Where a robot's wrist drive turns a corner, a short shaft takes the torque from a mitre gear to a spur gear at its other end. Measured from the mitre gear's apex, the mitre hub (bore 55, key 10 wide) lies at 50 to 78 with a 1 mm shim behind it, two ball bearings 60 × 130 × 31 at 110 to 141 and 249 to 280, and the spur gear (bore 37.97, pitch diameter 135, key 10 wide) at 300 to 330. The outer bearing is fixed in the housing and must hold the shaft both ways, or the mitre gear loses its setting. The torque is 185 Nm and 370 in an emergency stop, at 1120 rpm in oil; 150 shafts a year.

The mitre gear's setting depends on where this shaft sits, so I locate it at one bearing only. A Ø74 collar fills the space between the bearings, and a circlip outside the outer one closes it in. The inner bearing takes only radial load. These bearings need a shoulder of at least Ø72, and the collar has 1 mm lead-ins: Ø74 leaves a flat face of Ø72, where Ø70 would leave only Ø68.

It is turned from 42CrMo4 from both ends, 280 mm long, and the seats are ground. The Ø60 bearing seat ends at 79 mm and gives the mitre gear and its shim a shoulder. At the other end it runs on to 300 mm, where the spur gear stops against it.

Both gears are shrunk on and keyed. The Ø38 end is the weak one: with the keyway off, a Ø33 core carries 185 Nm at 26 MPa. The tooth force is 185 / 0.0675 = 2.7 kN, and it acts only 15 mm outside the Ø60 shoulder.

The model, in build123d:

```python
"""A5 cross shaft."""

import math
from typing import NamedTuple
from build123d import *

COUNTERBORE = {6: 11, 8: 15, 10: 18, 12: 20, 16: 26, 20: 33}  # DIN 974


def polar(r, angle, about=(0, 0)):
    return about[0] + r * math.cos(math.radians(angle)), about[1] + r * math.sin(math.radians(angle))


def up(z, x=0, y=0):
    return Plane((x, y, z), (1, 0, 0), (0, 0, 1))


def front(x, y=0, z=0):
    return Plane((x, y, z), (0, 1, 0), (1, 0, 0))


def outline(corners):
    """A face through corners (u, v), or (u, v, radius) where they are rounded."""
    with BuildSketch(mode=Mode.PRIVATE) as shape:
        with BuildLine():
            Polyline(*[c[:2] for c in corners], close=True)
        make_face()
        for u, v, radius in (c for c in corners if len(c) > 2):
            fillet(shape.vertices().sort_by_distance((u, v, 0))[0], radius)
    return shape.sketch


def hull(*discs):
    """The outline that a band takes round discs (u, v, radius), listed anticlockwise."""
    normals = []
    for a, b in zip(discs, discs[1:] + discs[:1]):
        normals.append(math.degrees(math.atan2(b[1] - a[1], b[0] - a[0]) - math.acos((a[2] - b[2]) / math.dist(a[:2], b[:2]))))
    with BuildSketch(mode=Mode.PRIVATE) as shape:
        with BuildLine():
            for k, (disc, after) in enumerate(zip(discs, discs[1:] + discs[:1])):
                sweep_angle = (normals[k] - normals[k - 1]) % 360
                ThreePointArc(*[polar(disc[2], normals[k - 1] + sweep_angle * t, disc) for t in (0, 0.5, 1)])
                Line(polar(disc[2], normals[k], disc), polar(after[2], normals[k], after))
        make_face()
    return shape.sketch


def turn(profile, on=Plane.XY, mode=Mode.ADD):
    """Revolves the corners (radius, height) about the plane's normal."""
    revolve(Plane(on.origin, on.x_dir, -on.y_dir) * outline(profile), Axis(on.origin, on.z_dir), mode=mode)


def pad(shape, on, height, mode=Mode.ADD, taper=0):
    """Extrudes a sketch, or a list of corners, from a plane."""
    extrude(on * (outline(shape) if isinstance(shape, list) else shape), height, on.z_dir, taper=taper, mode=mode)


def box(x0, x1, y0, y1, z0, z1, mode=Mode.ADD):
    pad([(x0, y0), (x1, y0), (x1, y1), (x0, y1)], up(z0), z1 - z0, mode)


def drill(*patterns):
    tools = []
    for holes in patterns:
        hole, full = holes.drill / 2, (holes.drill if holes.kind == "clear" else holes.d) / 2
        profile = [(0, 1), (COUNTERBORE[holes.d] / 2, 1), (COUNTERBORE[holes.d] / 2, -holes.sunk), (full, -holes.sunk)] if holes.sunk else [(0, 1), (full, 1)]
        if holes.through or holes.kind == "clear":
            profile += [(full, -holes.depth - 1), (0, -holes.depth - 1)]
        else:
            profile += [(full, -holes.depth), *([(hole, -holes.depth)] if hole < full else []), *([(hole, -holes.drilled)] if holes.drilled > holes.depth else []), (0, -holes.drilled - hole * math.tan(math.radians(31)))]
        with BuildPart(mode=Mode.PRIVATE) as tool:
            turn(profile)
        tools += [holes.face.location * Pos(u, v) * tool.part for u, v in holes.spots]
    add(tools, mode=Mode.SUBTRACT)


MOTOR_SHAFT = 38
STOUT_FLOOR = 280
BIG_W = 31
A5_INNER = 110
COLLAR_D = 74  # its lead-ins leave a flat of 72, the least shoulder for these bearings
SHIM_RING_T = 1  # DIN 988, picked in steps of 0.1 to set the mitre gear's mounting distance
K5 = 0.012


def shrink(d):
    """The interference of a keyed shrink fit, which slides on at 150 C, under the heat that tempers the gears."""
    return 0.02 if d < 30 else 0.03 if d < 50 else 0.04 if d < 80 else 0.07


def tight(d):
    return d + shrink(d)


def stepped(start, *steps, lead=1):
    """The outside of a shaft, from (diameter, end) steps; each end and each rising shoulder has a lead-in."""
    corners, z = [], start
    for k, (d, end) in enumerate(steps):
        before, after = steps[k - 1][0] if k else 0, steps[k + 1][0] if k + 1 < len(steps) else 0
        low, high = min(lead, max(d - before, 0) / 5), min(lead, max(d - after, 0) / 5)
        corners += [(d / 2 - low, z), (d / 2, z + low)] if low >= 0.3 else [(d / 2, z)]
        corners += [(d / 2, end - high), (d / 2 - high, end)] if high >= 0.3 else [(d / 2, end)]
        z = end
    return corners


def grooved(corners, d, start, width):
    """The same outside with a circlip's groove."""
    k = next(k for k, (_, z) in enumerate(corners) if z > start + width)
    return [*corners[:k], (corners[k][0], start), (d / 2, start), (d / 2, start + width), (corners[k][0], start + width), *corners[k:]]


class Key(NamedTuple):
    """DIN 6885: width, height, length, and depth in the shaft."""
    w: int
    h: int
    length: int
    depth: float


SHORT_KEY = Key(10, 8, 25, 5)


class Turned(NamedTuple):
    """A turned piece; keys are (key, shaft's diameter, height of its middle), keyway the key that its bore takes."""
    outside: list
    inside: list = []
    keys: tuple = ()
    keyway: Key = None


def key_top(key, d):
    return d / 2 - key.depth + key.h + 0.3


def lathe(shape):
    inside = shape.inside or [(0, shape.outside[0][1]), (0, shape.outside[-1][1])]
    turn(shape.outside + inside[::-1])
    for key, d, z in shape.keys:
        pad(hull((0, (key.length - key.w) / 2, key.w / 2), (0, (key.w - key.length) / 2, key.w / 2)), front(d / 2 - key.depth, 0, z), key.depth + 1, Mode.SUBTRACT)
    if shape.keyway:
        box(0, key_top(shape.keyway, 2 * min(r for r, _ in inside)), -shape.keyway.w / 2 - 0.01, shape.keyway.w / 2 + 0.01, inside[0][1] - 1, inside[-1][1] + 1, Mode.SUBTRACT)


def turned(shape, *holes):
    with BuildPart() as piece:
        lathe(shape)
        if holes:
            drill(*holes)
    return piece.part


TRAIN_W = 30
FAR_GEAR_Y = STOUT_FLOOR + 20
CLIP_D, CLIP_W = 57, 2.15  # groove for DIN 471 60 x 2


class Mitre(NamedTuple):
    """toe and back: the ends of its hub, from the apex."""
    module: float
    teeth: int
    face: int
    bore: int
    toe: int
    back: int
    key: Key

    @property
    def shoulder(self):
        return self.back + SHIM_RING_T

    def keyed(self, apex=0, way=1):
        return self.key, self.bore, apex + way * (self.toe + self.back) / 2


BIG_MITRE = Mitre(4, 30, 24, 55, 50, 78, SHORT_KEY)
A5_CROSS_SHAFT = Turned(grooved(stepped(BIG_MITRE.toe, (tight(55), BIG_MITRE.shoulder), (60 + K5, A5_INNER + BIG_W), (COLLAR_D, STOUT_FLOOR - BIG_W), (60 + K5, FAR_GEAR_Y), (MOTOR_SHAFT, FAR_GEAR_Y + TRAIN_W)), CLIP_D, STOUT_FLOOR, CLIP_W),
                        keys=(BIG_MITRE.keyed(), (SHORT_KEY, MOTOR_SHAFT, FAR_GEAR_Y + TRAIN_W / 2)))

result = turned(A5_CROSS_SHAFT)
```
